On each side of a tracked robot, the front wheel's axle slides in a slot in the hull's wall to tension the track. This piece keeps mud out of the slot and moves with the axle.

Take the axle's normal place as the datum. The slot is 12.3 mm wide and runs from 20 mm ahead of it to 48 mm behind. In use the axle sits between the datum and 14 mm ahead; it is drawn back 24 mm only to lay the track on. A 12 mm guide pin, 18 mm behind the axle, moves with it and stands 3 mm out of the wall. The axle's 26 mm collar clamps 5 mm off the wall. The wheel pulls with up to 1.1 kN, 65 mm out from the wall. A lug, welded to the wall, begins 90 mm behind the datum. The maker needs 20 a year.

The collar's distance from the wall sets the thickness at 5 mm. The piece carries the clamping force and the wheel's bending load, so it is steel, which won't settle under the collar as a plastic would. It is laser-cut and zinc-plated.

Its length follows from the two ends of the working range. At the datum it must reach past the slot's front end, so it extends 22 mm ahead of the axle. With the axle 14 mm forward it must still cover the rear end, so it extends 64 mm behind. Both ends then overlap the slot by nearly 2 mm.

Drawn back by 24 mm, it stops 2 mm short of the lug. That leaves no room for a weld in front of the lug: a 3 mm fillet there would stop the plate 1 mm too early. The plate has little to give: it needs 62 of its 64 mm to reach the slot's rear end, and 1 mm off would halve that overlap and still leave it touching the fillet. So the lug's designer is asked for a 4 mm bevel along the lug's front edge at the wall, with the weld laid in it and ground flush with the lug's front face. The plate then keeps its 2 mm, and goes back the full 24 mm. The slot's front is open then, but only while the track is being laid.

A height of 28 mm supports the whole collar. Two 12.2 mm holes take the axle and the pin, which keeps the plate in line with the slot.

CAD program (build123d, mm):

```python
"""Slot cover. Lies under the idler's collar, and closes the slot over the whole take-up"""

from build123d import *

PAD_T = 5
IDLER_PIN = 18
SLOT_COVER = (22, 64, 28)  # ahead of the axle, behind it, high
AXLE_HOLE = 12.2
size = SLOT_COVER
hole = AXLE_HOLE
thick = PAD_T

ahead, behind, high = size
with BuildPart() as slide:
    with BuildSketch():
        with Locations(((behind - ahead) / 2, 0)):
            RectangleRounded(ahead + behind, high, 4)
        with Locations((0, 0), (IDLER_PIN, 0)):
            Circle(hole / 2, mode=Mode.SUBTRACT)
    extrude(amount=thick)

result = slide.part
```
